A servo swings a pair of steering fins through this gear, which turns the yoke that joins their shafts.

- Pinion: 17 teeth, module 1, 20°, 6 mm wide, 2.5 Nm at peak. Its centre is 38.65 mm from the fin shaft.
- Ratio: about 3.5 to 1.
- Travel: ±25°, with hard stops at 27°.
- The shaft, nearly 8 mm in diameter, passes through the gear.
- The yoke's seat is 33 mm from the hull's axis. It has two M3 threads, 8.5 mm either side of the shaft. Seen from outside the hull, the line to the pinion is 7° clockwise from square to the line through them.
- Round the shaft, the housing leaves a radius of 43 mm about the hull's axis. From 9 mm forward of the shaft's axis, on the pinion's side, it leaves 54 mm or more.
- Greased, in dry air. 100 a year.

Sixty teeth of module 1 give 3.53 to 1. Full gear centres would be 38.5 mm, so the given 38.65 mm leaves 0.15 mm of extra room in the mesh. The teeth are also cut 0.1 mm thin.

Only a segment is needed. I take 33° each side of the middle, which leaves 6°, one tooth, beyond the stops. The blank is laser-cut from 316 plate with hub, neck and rim, then drilled and hobbed.

At peak the pinion pushes with 2.5 Nm / 8.5 mm = 294 N. On a tooth 6 mm wide that is about 117 MPa at the root, within the yield of 316.

The hub has 13 mm radius, so each screw head keeps 1.1 mm of metal towards both the bore and the hub's edge. The screws are countersunk, because an M3 cap head would reach 43.5 mm from the hull's axis and foul the housing. Their line is turned by 7°, so the middle tooth faces the pinion when the fins are straight.

The model, in CadQuery:

```python
"""Sector. The origin lies on the fin shaft's axis, in the yoke's seat, 33 mm from the hull's axis; z points outward and x to the pinion."""

from math import acos, cos, pi, radians, sin, tan
import cadquery as cq

SHANK_D = 8
GEAR_MODULE = 1
SECTOR_TEETH = 60
GEAR_W = 6
BACKLASH = 0.1
GEAR_SKEW = 7
SECTOR_HALF, SECTOR_RIM_R, SECTOR_HUB_R, SECTOR_NECK, SECTOR_SCREW_R = 33, 24, 13, 16, 8.5


def on_circle(r, rolls):
    return [(-r * sin(radians(roll)), r * cos(radians(roll))) for roll in rolls]


def countersink(body, points, hole_d, d):
    """Seat of an ISO 10642 head that lies flush."""
    top = body.faces(">Z").workplane(origin=(0, 0, 0))
    return top.pushPoints(points).cskHole(hole_d, 2 * 1.12 * d, 90)


def gear(teeth):
    """Involute outline, 20 degrees, with a tooth on +x."""
    pitch_r, pressure = GEAR_MODULE * teeth / 2, radians(20)
    base_r, root_r, tip_r = pitch_r * cos(pressure), pitch_r - 1.25 * GEAR_MODULE, pitch_r + GEAR_MODULE

    def point(r, tooth, side):
        roll = acos(min(1, base_r / r))
        half = (pi * GEAR_MODULE / 2 - BACKLASH) / (2 * pitch_r) + tan(pressure) - pressure - tan(roll) + roll
        angle = 2 * pi * tooth / teeth + side * half
        return r * cos(angle), r * sin(angle)

    flank_r = max(base_r, root_r)
    outline = cq.Workplane("XY").moveTo(*point(root_r, 0, -1))
    for tooth in range(teeth):
        if base_r > root_r:
            outline = outline.lineTo(*point(base_r, tooth, -1))
        outline = (
            outline.threePointArc(point(pitch_r, tooth, -1), point(tip_r, tooth, -1))
            .radiusArc(point(tip_r, tooth, 1), -tip_r)
            .threePointArc(point(pitch_r, tooth, 1), point(flank_r, tooth, 1))
        )
        if base_r > root_r:
            outline = outline.lineTo(*point(root_r, tooth, 1))
        outline = outline.radiusArc(point(root_r, tooth + 1, -1), -root_r)
    return outline.close()


SECTOR_SCREWS = on_circle(SECTOR_SCREW_R, (GEAR_SKEW, GEAR_SKEW + 180))


def sector_blank():
    """Hub, neck and rim before the teeth are cut."""
    tip_r = GEAR_MODULE * (SECTOR_TEETH / 2 + 1)
    wedge = (
        cq.Workplane("XY")
        .polyline([(0, 0), *[(2 * tip_r, side * 2 * tip_r * tan(radians(SECTOR_HALF))) for side in (-1, 1)]])
        .close()
        .extrude(GEAR_W)
    )
    hub = cq.Workplane("XY").circle(SECTOR_HUB_R).extrude(GEAR_W)
    neck = cq.Workplane("XY").box(SECTOR_RIM_R + 1, SECTOR_NECK, GEAR_W, centered=(False, True, False))
    return (
        cq.Workplane("XY")
        .circle(tip_r)
        .circle(SECTOR_RIM_R)
        .extrude(GEAR_W)
        .intersect(wedge)
        .union(neck)
        .union(hub)
        .edges("|Z")
        .filter(lambda e: abs(abs(e.Center().y) - SECTOR_NECK / 2) < 1e-6)
        .fillet(2)
    )


def make_sector():
    sector = sector_blank().intersect(gear(SECTOR_TEETH).extrude(GEAR_W))
    sector = sector.faces(">Z").workplane(origin=(0, 0, 0)).hole(SHANK_D)
    return countersink(sector, SECTOR_SCREWS, 3.2, 3)


result = make_sector()
```
